This part carries the two-speed rack drive of a hand-cranked stuffer between two sheet uprights. Datum: the rack's vertical axis at the upper shaft's height; x toward the crank, y rearward, z up, in mm.

- Uprights: flat faces at x = ±83, two M8 x 16 bolts through each 2 mm sheet at y −10, z −60 and 36.
- Rack: 25 across, in bushes 30 x 20 long, from z −78 and 28.
- Shaft bushes, 24 x 15 long. Upper shaft (y 18.2, z 0): from x −29.5 and 68. Lower (y −7.9, z −40.3): from x 17 and 68.
- Upper shaft enters from the −x side with its pinion, 23.4 across, at x −12.5 to 13.
- Its wheel, 79 across, at x 35 to 49, enters from behind; hub 32 across, to x 66.
- Covers leave y ±63, z −78 to 56.
- Thrust: 8.5 kN upward at the upper shaft.
- Weight matters. 4,000 yearly.

Six bushes have to stay in line whatever the folded uprights do, so one piece holds them all. I cast it in A356 aluminium in a metal mould, which suits 4,000 a year and keeps it light.

It is a ladder frame 17 mm thick, with three cheeks for the shafts and two bosses for the rack. The mould parts on the plane of the M8 bolts, y −10, and everything drafts 2 degrees away from it. The window between the cheeks lets the wheel in from behind.

The sides carry 3 mm of stock and are milled to 166 mm. The upper bore runs at 24 mm through both its cheeks, so the 23.4 mm pinion passes before the last bush is pressed in. The lower bore stops at x 17 and leaves a shoulder for its bush.

Each bolt carries 8.5 / 4 = 2.1 kN. It reaches 14 mm into a thread 17 mm deep, 1.75 diameters, which suits aluminium.

CAD program (CadQuery, mm):

```python
"""Gear seat."""

from math import cos, radians, sin, tan
import cadquery as cq

SPAN = 166
DEPTH = 128
COVER_Z = 385
FAST_Z = 463
MODULE = 1.5
PINION_TEETH = 13
WHEEL_TEETH = 51
SHIFT = 0.3
SLOW_ANGLE = 33
RACK_PITCH_Y = 8
CENTRES = MODULE * (PINION_TEETH + WHEEL_TEETH) / 2
FAST_Y = RACK_PITCH_Y + MODULE * (PINION_TEETH / 2 + SHIFT)
SLOW_Y, SLOW_DZ = FAST_Y - CENTRES * sin(radians(SLOW_ANGLE)), -CENTRES * cos(radians(SLOW_ANGLE))
BUSH_D = 24
SHOULDER_X, SPOT_X, SPOT_D = 17, -29.5, 29.5  # one bush is pressed to a shoulder, one flush with a spot face, two flush with the seat's side
GUIDE_D = 30
GUIDE_L = 20
BOLT_Y, BOLT_DZ = -10, (-60, 36)
SEAT_Z, SEAT_T, SEAT_WINDOW, DRAFT = (-70, 49), 17, (-53, 27), 2
CHEEK_X, OUTER_CHEEK_X, BOSS_R, WHEEL_ROOM = (15.5, 32), 67.5, 18, (37, 54)
GUIDE_W, GUIDE_Z = 42, (COVER_Z - FAST_Z, 28)  # the lower guide backs the lower cover, where the piston stops
BOLT_TAP, BOLT_DRILL, SEAT_STOCK = 17, 21, 3


def outline(plane, *corners):
    """A polygon on a plane through corners (x, y), or (x, y, radius) where it is rounded."""
    points = [cq.Vector(c[0], c[1], 0) for c in corners]
    face = cq.Face.makeFromWires(cq.Wire.makePolygon(points, close=True))
    for x, y, radius in (c for c in corners if len(c) == 3):
        corner = min(face.Vertices(), key=lambda v: (v.Center() - cq.Vector(x, y, 0)).Length)
        face = face.fillet2D(radius, [corner])
    workplane = cq.Workplane(plane)
    return workplane.newObject([face.outerWire().moved(cq.Location(workplane.plane))]).toPending()


def drafted(front, back, *corners, draft=DRAFT):
    """A plan (x, z) on the seat's parting plane, drawn to y = front and y = back."""
    plan = outline("XZ", *corners).val()
    halves = []
    for reach in (front, back):
        end = plan.offset2D(-abs(BOLT_Y - reach) * tan(radians(draft)), "intersection")[0]
        sections = [plan.moved(cq.Location((0, BOLT_Y, 0))), end.moved(cq.Location((0, reach, 0)))]
        halves.append(cq.Solid.makeLoft(sections, True))
    return cq.Workplane(obj=halves[0]).union(cq.Workplane(obj=halves[1]))


def cheek(x0, x1, *corners):
    """A drafted wall of the seat between x0 and x1, with the outline (y, z)."""
    low, high = SEAT_Z[0] - 20, SEAT_Z[1] + 20
    wall = drafted(-30, 45, (x0, low), (x1, low), (x1, high), (x0, high))
    return wall.intersect(outline("YZ", *corners).extrude(SPAN, both=True))


def guide_boss(z0, z1):
    half = GUIDE_W / 2
    boss = drafted(-half, half, (-half, z0), (half, z0), (half, z1), (-half, z1))
    section = outline("XY", (-half - 1, -half - 1, 10), (half + 1, -half - 1, 10), (half + 1, half + 1, half), (-half - 1, half + 1, half))
    return boss.intersect(section.extrude(SPAN, both=True))


def seat_casting():
    """A ladder frame with four legs, three cheeks for the shafts and two guides for the rack."""
    end, (low, high), (sill, head), (inner, outer) = SPAN / 2 + SEAT_STOCK, SEAT_Z, SEAT_WINDOW, CHEEK_X
    room_z, room_x = WHEEL_ROOM
    front, back = BOLT_Y - SEAT_T / 2, BOLT_Y + SEAT_T / 2
    fast_back, slow_front, slow_back = FAST_Y + BOSS_R, SLOW_Y - BOSS_R, SLOW_Y + BOSS_R
    fast_boss = [(fast_back, -BOSS_R + 6, BOSS_R), (fast_back, BOSS_R - 6, BOSS_R), (BOLT_Y + 3, head + 6), (BOLT_Y, head + 6)]
    slow_boss = [(BOLT_Y, SLOW_DZ + 28), (slow_front, SLOW_DZ + 11, BOSS_R - 3), (slow_front, SLOW_DZ - 11, BOSS_R - 3), (BOLT_Y, SLOW_DZ - 28)]
    ladder = [(-end, low), (end, low), (end, high), (-end, high), (-end, head), (-outer, head, 8), (-outer, sill + 3, 8), (-end, sill + 3)]
    rack_window = [(-inner, sill, 3), (inner, sill, 3), (inner, head, 3), (-inner, head, 3)]
    wheel_window = [(outer, sill, 3), (OUTER_CHEEK_X, sill, 3), (OUTER_CHEEK_X, head, 3), (room_x, head, 3), (room_x - 4, room_z, 3), (outer, room_z, 3)]
    seat = (
        drafted(front, back, *ladder)
        .cut(drafted(front, back, *rack_window, draft=-DRAFT))
        .cut(drafted(front, back, *wheel_window, draft=-DRAFT))
        .union(cheek(-outer, -inner, (BOLT_Y, -head - 6), *fast_boss))
        .union(cheek(inner, outer, *slow_boss, (slow_back, SLOW_DZ - 11, BOSS_R - 3), (slow_back, SLOW_DZ + 11, BOSS_R - 3)))
        .union(cheek(OUTER_CHEEK_X, end, *slow_boss, (slow_back, SLOW_DZ - 14, BOSS_R), *fast_boss[:-1]))
    )
    for z, stock in zip(GUIDE_Z, (SEAT_STOCK - 0.5, -1)):
        seat = seat.union(guide_boss(z - stock, z + GUIDE_L + 2))
    return seat


seat = seat_casting().intersect(cq.Workplane("XY").box(SPAN, DEPTH, -2 * GUIDE_Z[0]))
seat = seat.cut(cq.Workplane("XY").circle(GUIDE_D / 2).extrude(SPAN, both=True))
for y, z, reach in ((FAST_Y, 0, SPOT_X), (SLOW_Y, SLOW_DZ, SHOULDER_X)):
    seat = seat.cut(cq.Workplane("YZ", origin=(reach, y, z)).circle(BUSH_D / 2).extrude(SPAN / 2 - reach))
seat = seat.cut(cq.Workplane("YZ", origin=(SPOT_X, FAST_Y, 0)).circle(SPOT_D / 2).extrude(-SEAT_STOCK))
for side in (1, -1):
    for dz in BOLT_DZ:
        face = cq.Workplane("YZ", origin=(side * SPAN / 2, BOLT_Y, dz))
        seat = seat.cut(face.circle(8 / 2).extrude(-side * BOLT_TAP, combine=False))  # M8
        seat = seat.cut(face.circle(6.8 / 2).extrude(-side * BOLT_DRILL, combine=False))

result = seat
```
